When an overload clutch trips, nine 22 mm balls on a 292 mm circle lift this plate 5.5 mm and hold it back, while a sprung ring above turns on. Measured up from the balls' tops, 24 balls of 8 mm, also on 292 mm, have their centres at 10 mm and press down and outwards, 60 degrees from the radius; the load reaches 6.75 kN, at times on only six of the large balls. The small balls' cage, 3 mm thick and level with their centres, reaches from 277 to 307 mm diameter. A 256 mm spigot of the ring above passes down through the middle and carries a retaining ring, 262 mm across with its top at 2.5 mm, from which the plate hangs when the pack is lifted off; the sprung ring's underside is at 6 mm out to 275 mm diameter and at 14.5 mm beyond 309 mm. Around the plate is a 322 mm recess, from 0.5 mm below the large balls' tops to 7.5 mm above them, under a 335 mm opening. The yearly need is 200, in grease.

Balls load both faces, so the whole plate should be hard: 100Cr6, turned from a ring, quenched in a press to keep it flat, and ground.

The underside is a plain flat track, and six balls put about 1.1 kN each on it. On the ball circle about 6 mm of steel remains under the race. The race is a single cup-shaped arc on the outer side, facing the 60 degree contact. It centres the plate and stays open to the grinding wheel from the bore.

The body is 320 mm across, 1 mm clear of the recess all round. Above the recess a brim widens to 330 mm and is 6 mm thick, which makes the whole a cup 14 mm high, stiffer than a flat washer. The bore is 257 mm. A 266 mm rebate from below takes the retaining ring, with 0.5 mm to spare, so the two don't touch in service.

CAD program (OpenSCAD, mm):

```openscad
// Torque plate. Heights count from the foot of the clutch: the large balls' tops,
// from which the brief measures, are at PLATE_Z = 35.5.

$fn = 96;

BREAK = 0.5;
ROOT = 0.8;
GAP = 0.5;  // between rings that turn on each other
OSCULATION = 0.52;  // race radius over ball diameter
TRACK_Z = 19;
TABLE_Z = 37;
PILOT_H = 6;
PILOT_TOP = TABLE_Z + PILOT_H;
NEST_D = 322;  // recess for the torque plate
DETENT_CIRCLE = 292;
DETENT_BALL = 22;
STROKE = 5.5;
DETENT_Z = TRACK_Z - STROKE + DETENT_BALL / 2;
RING_D = 330;
BRIM_T = 6;
PLATE_D = NEST_D - 2;
PLATE_Z = DETENT_Z + DETENT_BALL / 2;
BRIM_Z = PILOT_TOP + GAP;
PLATE_TOP = BRIM_Z + BRIM_T;
THRUST_BALL = 8;
THRUST_Z = PLATE_TOP - THRUST_BALL / 2;
LIP_TOP = PLATE_TOP - THRUST_BALL - GAP;
CHANNEL_W = 17;
CHANNEL_H = 4;
CHANNEL_OD = DETENT_CIRCLE + CHANNEL_W;
CHANNEL_Z = THRUST_Z - CHANNEL_H / 2;
SPIGOT_D = 256;
PLATE_BORE = SPIGOT_D + 2 * GAP;
REBATE_D = 266;
STOP_T = 1;
STOP_Z = 37;
REBATE_TOP = STOP_Z + STOP_T + GAP;

eps = 0.01;

// A plain ring in a half section: x is the radius, y the height.
module band(inner_d, outer_d, low, high) {
    translate([inner_d / 2, low])
        square([(outer_d - inner_d) / 2, high - low]);
}

// Cutter for an outer corner at (diameter, height); side points into the material.
module corner_break(d, z, side) {
    translate([d / 2, z])
        scale(side)
            polygon([[-eps, -eps], [BREAK + eps, -eps], [-eps, BREAK + eps]]);
}

// Fillet for an inner corner at (diameter, height); side points into the open.
module corner_root(d, z, side) {
    translate([d / 2, z])
        scale(side)
            difference() {
                translate([-eps, -eps])
                    square(ROOT + eps);
                translate([ROOT, ROOT])
                    circle(ROOT);
            }
}

// A ball groove of one arc for each direction in which the ball bears.
module race(circle_d, z, ball, contacts) {
    intersection_for(angle = contacts)
        translate([circle_d / 2, z])
            rotate(angle)
                translate([(0.5 - OSCULATION) * ball, 0])
                    circle(OSCULATION * ball);
}

module plate_section() {
    difference() {
        union() {
            band(PLATE_BORE, PLATE_D, PLATE_Z, LIP_TOP);
            band(DETENT_CIRCLE, PLATE_D, PLATE_Z, CHANNEL_Z);
            band(CHANNEL_OD, RING_D, BRIM_Z, PLATE_TOP);
        }
        band(0, REBATE_D, PLATE_Z - eps, REBATE_TOP);
        race(DETENT_CIRCLE, THRUST_Z, THRUST_BALL, [120, 300]);  // 60 degree contact, which also centres the plate
        corner_break(PLATE_D, PLATE_Z, [-1, 1]);
        corner_break(RING_D, BRIM_Z, [-1, 1]);
        corner_break(RING_D, PLATE_TOP, [-1, -1]);
        corner_break(CHANNEL_OD, PLATE_TOP, [1, -1]);
    }
    corner_root(PLATE_D, BRIM_Z, [1, -1]);
    corner_root(CHANNEL_OD, CHANNEL_Z, [-1, 1]);
    corner_root(REBATE_D, REBATE_TOP, [-1, -1]);
}

rotate_extrude($fn = 360)
    plate_section();
```
